One small piece keeps each wheel of a pool cleaner on its axle. Dealers take it out to change a tyre, with nothing but a screwdriver.

The axle stands still, and the clip with it. On the wheel's axis, with z outward, in mm:

- A bush in the axle has its mouth at z 29.4, 6.2 across, and narrows to 6.0 at its inner end, z 20.4. Behind it the hole is 8.0 wide.
- The bearing's inner race, 19 across, ends at z 29.5 and must be kept on. The outer race turns and mustn't be touched.
- The hubcap turns too. Its seat faces out at z 31.3, round a hole of 21, in a recess 26.6 across. It must be kept from coming off. A slot 5 wide leads a screwdriver in from the hubcap's face to the recess; its floor slopes down at 16 degrees and ends level with the seat.
- Pull: 28 N, if the machine hangs by one wheel.
- Chlorinated water and sand; 240,000 a year.

Three steps on one stem do the three jobs. A split end snaps in behind the bush, a collar 18.4 mm across stands 0.3 mm off the inner race, and a head 26 mm across covers the inner 1 mm of the hubcap's seat with 0.2 mm to spare.

The stem is 5.8 mm thick, and its barbs catch 0.45 mm a side. A slit makes two legs, 2 mm thick and about 8.4 mm long to the barb. Their backs are round, and lie 1.12 mm from the neutral axis. Going in, they stretch there by 3 × 1.12 × 0.45 / 8.4² = 2.1%, which acetal springs back from. Flats on the stem leave the legs 4.4 mm wide.

A square barb would never come out again. Here its back is a ramp at 61 degrees to the axis. With 1.96 mm⁴ for its rounded section and 2700 MPa for acetal, each leg resists with 3 × 2700 × 1.96 × 0.45 / 8.4³ = 12 N, so the pair should let go at roughly 75 N: well above 28 N, yet within the strength of a screwdriver under the head. That force is to be tested.

The screwdriver needs room to get under. With a flat underside, the head's edge would stand only about 0.6 mm over the slot's floor even with all play taken up, and a common blade is 0.8 mm thick. So the underside is 0.8 mm higher over the outer 1.5 mm. That leaves 1.06 mm at rest, and about 1.4 mm with the play taken up. At the slot's 16 degrees, a blade with its tip 1 mm under the edge takes 0.8 / cos 16° + 1 × tan 16° = 1.1 mm.

The rim is 1.1 mm thick where it begins, enough to lever on, and the corner under it is rounded. It gets that thickness from a nearly flat top, not a higher one, so that the clip doesn't stand further out of the hubcap and widen the machine.

The mould parts along the stem, so barbs, collar, rim and slit all draw without slides.

The model, in CadQuery:

```python
"""Wheel clip. Its split stem snaps in behind the axle bush, and levers out over a 61 degree ramp; the collar keeps the bearing, and the head the hubcap."""

import cadquery as cq

BOSS_END = 29.7
STUB_END = 28.3
BUSH_L = 9
BUSH_FLANGE = 1.1
BUSH_BORE_R = 3
CLIP_R = 13

barb, collar, head = STUB_END + BUSH_FLANGE - BUSH_L - 0.15, BOSS_END, BOSS_END + 1.8
stem = BUSH_BORE_R - 0.1
edge, rim = CLIP_R - 1.5, head + 0.8  # from here out the head's underside is higher, so that a screwdriver gets under it

clip = (
    cq.Workplane("XZ")
    .polyline([
        (0, barb - 3), (stem - 0.6, barb - 3), (stem + 0.55, barb - 0.6), (stem + 0.55, barb - 0.2),
        (stem, barb + 0.1), (stem, collar), (9.2, collar + 0.08), (9.2, head),
        (edge, head + 0.04), (edge, rim + 0.04), (CLIP_R, rim + 0.06), (CLIP_R, head + 1.9),
    ])
    .threePointArc((7, head + 2.18), (0.01, head + 2.3))
    .lineTo(0, head + 2.3)
    .close()
    .revolve(360, (0, 0, 0), (0, 1, 0))
    .edges(cq.selectors.BoxSelector((-12, -12, rim - 0.3), (12, 12, rim + 0.3), boundingbox=True))
    .fillet(0.3)
)

below = cq.Workplane("XY", origin=(0, 0, barb - 4))
flats = below.pushPoints([(0, 3.7), (0, -3.7)]).rect(10, 3).extrude(collar - barb + 3)
split = (
    below.polyline([(0.9, 0), (1, 4), (-1, 4), (-0.9, 0), (-1, -4), (1, -4)])
    .close()
    .extrude(collar - barb + 3)
)

result = clip.cut(flats).cut(split)
```
